- Left lengthwise member of a spraying quadcopter's frame; 3,000 a year.
- Datum: middle of the outer face, y forward, z up.
- Crossbeams, 84 mm tall, meet its inner side at y ±281. Four M5 on a 48 mm square and two 10 mm pins at z ±28 join each, with a leg socket outside.
- Middle beam: M5 at y 64, z 23 and 35.5.
- Tank bracket, outside: M5 at y −236 and −218, z 14.
- Battery guide, inside: 3.5 mm screws at y 148 and 170, z ±20. Its body starts 21 mm inboard.
- Cable duct, outside: M4 at y 116 and −184, z −35.
- Arm rests, outside: M5 at (y, z) = (192, 7.8), (185.8, −11.2), (−181.8, −11.4), (−176.2, 7.8).
- Each end takes 250 N m in the vertical plane.
- Pesticide mist and daily washing.

The beam needs a flat outer face, room for the crossbeams inside, and bending strength in one plane. A channel open toward the inside gives all three, and its constant section suits extrusion in 6063-T6.

It is 90 mm tall with 2.7 mm flanges, which leaves 84.6 mm for the 84 mm crossbeams. The flanges reach 20 mm in, 1 mm short of the battery guide's body. With a 2.5 mm web the section modulus is about 7,400 mm³. Through the pin holes it falls to about 6,500, so 250 N m gives 38 MPa.

If the two pins, 56 mm apart, took the whole moment, each would carry 4.5 kN. On 10 × 2.5 mm of web that is 179 MPa in bearing, and the clamped screws take a share of it.

Every hole goes through the web from the outer side, so one drill jig serves. The 632 mm length leaves 11 mm beyond the last screw centres. Powder coating keeps the spray off.

The part in build123d (millimetres):

```python
"""Left side beam."""

import math
from build123d import *

CLEAR = {3: 3.4, 4: 4.5, 5: 5.5, 6: 6.6, 8: 8.2, 12: 12.4}
TAPPING_CLEAR = 3.9
FRAME_Z = 600
PAD_X = 192
PAD_Y = {"front": 436, "rear": -301}
ARM_ANGLE = {"front": 25, "rear": -37}
HINGE_ROLL = 19  # front arms fold upward and rear arms downward
FOLD = {"front": 110, "rear": 121}
FRAME_X, FRAME_H = 210, 84
BEAM_Y, BEAM_L, BEAM_H, BEAM_FLANGE, BEAM_WEB, BEAM_LIP = 69, 632, 90, 20, 2.5, 2.7
BEAM_SCREW = 24  # half the square of four M5 at each beam end
BEAM_PIN = 28
BEAM_PIN_D = 10
MID_SCREW_Z = (23, 35.5)
DUCT_Y = 35
DUCT_SCREW = 150
DUCT_SCREW_Z = -35
ANGLE_SCREW = 9
ANGLE_SCREW_DROP = 28
LEG_HALF = 281
FORK_L = 65
PIN_Y = 18
REST_OUT = 77.7
REST_SCREWS = (-58, -78)
CAP_Y = -135
TANK_FRONT = 250
CELL_Y = -158
TANK_LUG_REACH = 18
FRONT_CELL_Y = CAP_Y + TANK_FRONT + TANK_LUG_REACH
BATTERY_Y = 228
GUIDE_SCREW = (11, 20)


def tan(degrees):
    return math.tan(math.radians(degrees))


def corners(x, y):
    return [(x, y), (-x, y), (-x, -y), (x, -y)]


def outline(points, plane=Plane.XY):
    """A sketch of one polygon that faces along its plane's normal."""
    turning = sum(a[0] * b[1] - a[1] * b[0] for a, b in zip(points, [*points[1:], points[0]]))
    with BuildSketch(plane) as sketch:
        Polygon(*(points if turning > 0 else points[::-1]), align=None)
    return sketch.sketch


def hole(at, along, d, depth, **more):
    return {"at": tuple(Vector(at)), "along": tuple(Vector(along).normalized()), "d": d, "depth": depth, **more}


def drill(holes):
    """Cuts drilled holes with their points; threads stand at the major diameter."""
    cuts = []
    for h in holes:
        r, depth, axis = h["d"] / 2, h["depth"], Plane(h["at"], z_dir=h["along"])
        point = r / tan(59)
        mouth = [(h["tap"] / 2, 0), (h["tap"] / 2, h["tap_depth"]), (r, h["tap_depth"])] if "tap" in h else [(r, 0)]
        section = Plane(h["at"], axis.x_dir, -axis.y_dir)
        cuts.append(revolve(outline([(0, 0), *mouth, (r, depth), (0, depth + point)], section), Axis(h["at"], h["along"]), mode=Mode.PRIVATE))
    add(cuts, mode=Mode.SUBTRACT)


def spot(frame, x=0, y=0, z=0):
    """Where a point of a frame lies."""
    return (frame * Pos(x, y, z)).position


def way(frame, x=0, y=0, z=0):
    """Where a direction of a frame points."""
    return (spot(frame, x, y, z) - frame.position).normalized()


def facing(at, z_dir, x_dir=None):
    return Plane(at, x_dir=x_dir, z_dir=z_dir).location


def root_frame(end, side):
    """On the crossbeam's pad, x along the arm."""
    return Pos(side * PAD_X, PAD_Y[end], FRAME_Z) * Rot(0, 0, ARM_ANGLE[end] if side > 0 else 180 - ARM_ANGLE[end])


def hinge_roll(end, side):
    folds_left = (end == "rear") == (side > 0)
    return -side * HINGE_ROLL + (0 if folds_left else 180)


def hinge_frame(end, side):
    return root_frame(end, side) * Pos(FORK_L, 0, 0) * Rot(hinge_roll(end, side), 0, 0)


def rest_frame(end, side):
    """On the side beam, abreast of the folded arm: x outward, z along the arm, the beam's middle toward -y."""
    folded = hinge_frame(end, side) * Pos(0, PIN_Y, 0) * Rot(0, 0, FOLD[end]) * Pos(0, -PIN_Y, 0)
    along = way(folded, 1)
    tube = spot(folded, (side * (FRAME_X + REST_OUT) - folded.position.X) / along.X)
    return facing((side * FRAME_X, tube.Y, tube.Z), (0, side * along.Y, side * along.Z), (side, 0, 0))


def beam_section(side):
    half, inner = BEAM_H / 2, BEAM_H / 2 - BEAM_LIP
    upper = [(0, half), (-BEAM_FLANGE, half), (-BEAM_FLANGE, inner), (-BEAM_WEB, inner)]
    return [(side * x, z) for x, z in [*upper, *((x, -z) for x, z in reversed(upper))]]


def beam_holes(side):
    inward = (-side, 0, 0)
    m5 = [(end + y, z) for end in (LEG_HALF, -LEG_HALF) for y, z in corners(BEAM_SCREW, BEAM_SCREW)]
    m5 += [(FRONT_CELL_Y - BEAM_Y, z) for z in MID_SCREW_Z]
    m5 += [(CELL_Y - BEAM_Y + y, FRAME_H / 2 - ANGLE_SCREW_DROP) for y in (ANGLE_SCREW, -ANGLE_SCREW)]
    m5 += [(at.Y - BEAM_Y, at.Z - FRAME_Z) for at in (spot(rest_frame(end, side), y=y) for end in FOLD for y in REST_SCREWS)]
    return [*(hole((0, y, z), inward, CLEAR[5], 4) for y, z in m5),
            *(hole((0, y, z), inward, BEAM_PIN_D, 4) for y, z in corners(LEG_HALF, BEAM_PIN)),
            *(hole((0, BATTERY_Y - BEAM_Y + y, z), inward, TAPPING_CLEAR, 4) for y, z in corners(*GUIDE_SCREW)),
            *(hole((0, DUCT_Y - BEAM_Y + y, DUCT_SCREW_Z), inward, CLEAR[4], 4) for y in (DUCT_SCREW, -DUCT_SCREW))]


def make_right_side_beam():
    with BuildPart() as beam:
        extrude(outline(beam_section(1), Plane.XZ), BEAM_L / 2, both=True)
        drill(beam_holes(1))
    return beam.part


with BuildPart() as beam:
    mirror(make_right_side_beam(), Plane.YZ)

result = beam.part
```
